Nobody may close the breaker while its isolating blades stand part way. A cam on the blades' shaft must therefore push a tappet, which blocks the closing latch.

The shaft turns 70° between blades shut and blades open. The tappet points straight at its axis and ends in a dome of 6.25 mm radius. The dome's tip has to rest 45 mm from the axis in both end positions, and stand at 50 mm in between. A spring holds it on the cam with 10 N. Its guide tube begins 76 mm from the axis.

The latch is barred once the tappet has moved 0.4 mm. This must happen before the shaft has turned 2.2° from either end, because beyond that a closing would drive another lock's bar against the shaft.

The cam is carried by a steel hub with a 30 mm spigot, 4 mm long. A 6 mm pin through hub and shaft stands upright while the blades are shut. Seen from the hub's side, the tappet then lies to the left of the axis, 3° above the level, and the shaft turns anticlockwise to open the blades. It works outdoors in the rain. 1,500 a year.

How soon the latch is barred decides the flanks. They meet the dome at 45°, with its centre 51 mm from the axis, so the tappet moves 51 × π/180 = 0.9 mm per degree. The latch is barred after about 0.5°, well inside the 2.2° allowed. At that slope, the side thrust on the tappet is about its spring's 10 N, before friction.

Two such flanks, set for the two ends of the 70° swing, bound a lobe with a rim of 50 mm radius. The tappet is fully in from 8° after one end until 8° before the other, and the rim between spans 54°.

The forces are tiny, so a flat 6 mm plate of mild steel will do, and a laser cuts the whole profile at once. Round the 30.2 mm hole, a ring of 21 mm radius leaves 6 mm of metal for the weld to the hub. Cam and hub are then zinc-plated together.

The model, in CadQuery:

```python
"""Interlock cam. Unless the blades are fully shut or fully open, its lobe holds the tappet in, which bars the closing latch.

Drawn about the shaft's axis with the blades shut, as seen from the hub's side, with y up; the hub's shoulder lies on the face at z = 6.
"""

import math
import cadquery as cq


def polar(radius, angle, centre=(0, 0)):
    return (centre[0] + radius * math.cos(math.radians(angle)), centre[1] + radius * math.sin(math.radians(angle)))


AXLE_SWING = 70
BLOCKING_WAY = 177
BLOCKING_LIFT = 5
LOBE_RIM = 50
LOBE_RAMP = 45
DOME_R = 6.25
DOME_TIP = LOBE_RIM - BLOCKING_LIFT
WELD_PLAY = 0.2  # of the cut hole on the hub's spigot, to which it is welded

HUB_SPIGOT = 30
CRANK_R = 21
CRANK_T = 6

flanks = []
for way, s in ((BLOCKING_WAY, 1), (BLOCKING_WAY - AXLE_SWING, -1)):
    touch = polar(-DOME_R, way + s * LOBE_RAMP, polar(DOME_TIP + DOME_R, way))
    flanks += [polar(run, way + s * (LOBE_RAMP - 90), touch) for run in (-4, 25)][::s]

sector = cq.Workplane("XY").polyline([(0, 0), *flanks]).close().extrude(CRANK_T)
lobe = cq.Workplane("XY").circle(LOBE_RIM).extrude(CRANK_T).intersect(sector)

result = (
    cq.Workplane("XY")
    .circle(CRANK_R)
    .extrude(CRANK_T)
    .union(lobe)
    .faces(">Z")
    .workplane(origin=(0, 0, CRANK_T))
    .hole(HUB_SPIGOT + WELD_PLAY)
)
```
